The free upright of a framed mirror door on a bathroom cabinet bears the knob. Datum: mid-height, outer edge, front face.

- The cabinet's opening is 392 high; leave clearance above and below.
- Two cross rails, 12 thick, are glued to the inner edge, 44 from the outer one. Their 6 x 25 dowels lie at heights ±168 and ±184, 6 behind the face, half in each piece.
- Behind the inner edge lie 3 mm glass (314 high, reaching 6 in), 1 mm pads and a 3 mm backing (315 high, reaching 6.5 in), flush with the rear.
- On the rear, 3 mm screws enter up to 8.5: for clips at 28 from the outer edge, heights ±100; for a strike plate at 8, heights -101 and -129.
- Knob: M4 screw from behind, at 22, height -67. Hand load 100 N.
- No screws on the face; steam.
- 20,000 yearly.

Glass, pads and backing stack to 7 mm. In 12 mm MDF a rebate of that depth leaves a 5 mm lip in front of the mirror. The rebate is 7 mm wide and 321 long, so its 2.5 mm cutter radii lie beyond the square corners of glass and backing. It ends 4.5 mm short of the nearest dowel hole.

The stile is 386 x 44 mm. Two dowels at each joint stop the rail from turning under a load on the knob; their holes are 13.5 mm deep, 1 more than half a dowel.

All screws go in from behind. Their 2 mm pilots are 9.2 deep and leave 2.8 mm under the face. Only the 4.5 mm knob hole goes through, and the knob covers it. The stile is sawn, routed from the rear and bored in a jig, with 1 mm radii on its long front edges. It is painted only after the frame is glued up, as the glue needs bare MDF.

The model, in OpenSCAD:

```openscad
// Knob stile. The origin is at mid-height and mid-width on the front face; the outer edge is y = 22.

$fn = 96;

HEIGHT = 600;
CASE_W = 368;
T = 12;
TOP_T = 15;
INNER_W = CASE_W - 2 * T;
SIDE_H = HEIGHT - TOP_T - T;
NICHE_H = 169;
REBATE_W = 7;  // for glass and backing; the rebate's round corners lie beyond them
REBATE_R = 2.5;
DOWEL_D = 6;
DOWEL_L = 25;
HOLE_SPARE = 1;  // room under a dowel
GAP = 3;
GAP_ABOVE = 2;
GAP_BELOW = 4;
DOOR_W = INNER_W - 2 * GAP;
DOOR_H = SIDE_H - NICHE_H - T - GAP_ABOVE - GAP_BELOW;
STILE_W = 44;
RAIL_W = 42;
DOOR_R = 1;
WINDOW_W = DOOR_W - 2 * STILE_W;
WINDOW_H = DOOR_H - 2 * RAIL_W;
STILE_Y = (DOOR_W - STILE_W) / 2;
RAIL_Z = (DOOR_H - RAIL_W) / 2;
LIP = 5;
REBATE_L = WINDOW_H + 2 * (REBATE_W + REBATE_R);
FRAME_DOWELS = [-4, 12];  // from the middle of a rail, outward
FRAME_DOWEL_Z = [for (s = [1, -1], z = FRAME_DOWELS) s * (RAIL_Z + z)];
CLIP_INSET = 16;
CLIP_Z = 100;
CLIP_Y = WINDOW_W / 2 + CLIP_INSET;
SMALL_PILOT = 2;
SMALL_PILOT_L = 9.2;
KNOB_Z = -67;
KNOB_HOLE = 4.5;
CATCH_Z = -115;
POLE_Y = 11;
STRIKE_HOLES = [14, -14];
STRIKE_INSET = POLE_Y - GAP;
EPS = 0.01;

// A hole drilled from the back face, x = T.
module back_hole(y, z, d, depth) {
    translate([T - depth, y, z])
        rotate([0, 90, 0])
            cylinder(d = d, h = depth + EPS);
}

// What both stiles share; the face is x = 0, and the glass lies toward `inward`, 1 or -1 along y.
module stile_blank(inward) {
    edge = inward * STILE_W / 2;

    difference() {
        linear_extrude(DOOR_H, center = true)
            hull() {
                for (s = [1, -1])
                    translate([DOOR_R, s * (STILE_W / 2 - DOOR_R)])
                        circle(r = DOOR_R);
                translate([DOOR_R, -STILE_W / 2])
                    square([T - DOOR_R, STILE_W]);
            }

        // rebate
        translate([LIP, edge, 0])
            rotate([90, 0, 90])
                linear_extrude(T - LIP + EPS)
                    offset(r = REBATE_R)
                        offset(delta = -REBATE_R)
                            square([2 * REBATE_W, REBATE_L], center = true);

        // frame dowels, from the inner edge
        for (z = FRAME_DOWEL_Z)
            translate([T / 2, edge, z])
                rotate([inward * 90, 0, 0])
                    translate([0, 0, -EPS])
                        cylinder(d = DOWEL_D, h = DOWEL_L / 2 + HOLE_SPARE + EPS);

        // clips
        for (z = [CLIP_Z, -CLIP_Z])
            back_hole(inward * (STILE_Y - CLIP_Y), z, SMALL_PILOT, SMALL_PILOT_L);
    }
}

difference() {
    stile_blank(-1);

    // knob
    back_hole(0, KNOB_Z, KNOB_HOLE, T + EPS);

    // strike
    for (z = STRIKE_HOLES)
        back_hole(STILE_W / 2 - STRIKE_INSET, CATCH_Z + z, SMALL_PILOT, SMALL_PILOT_L);
}
```
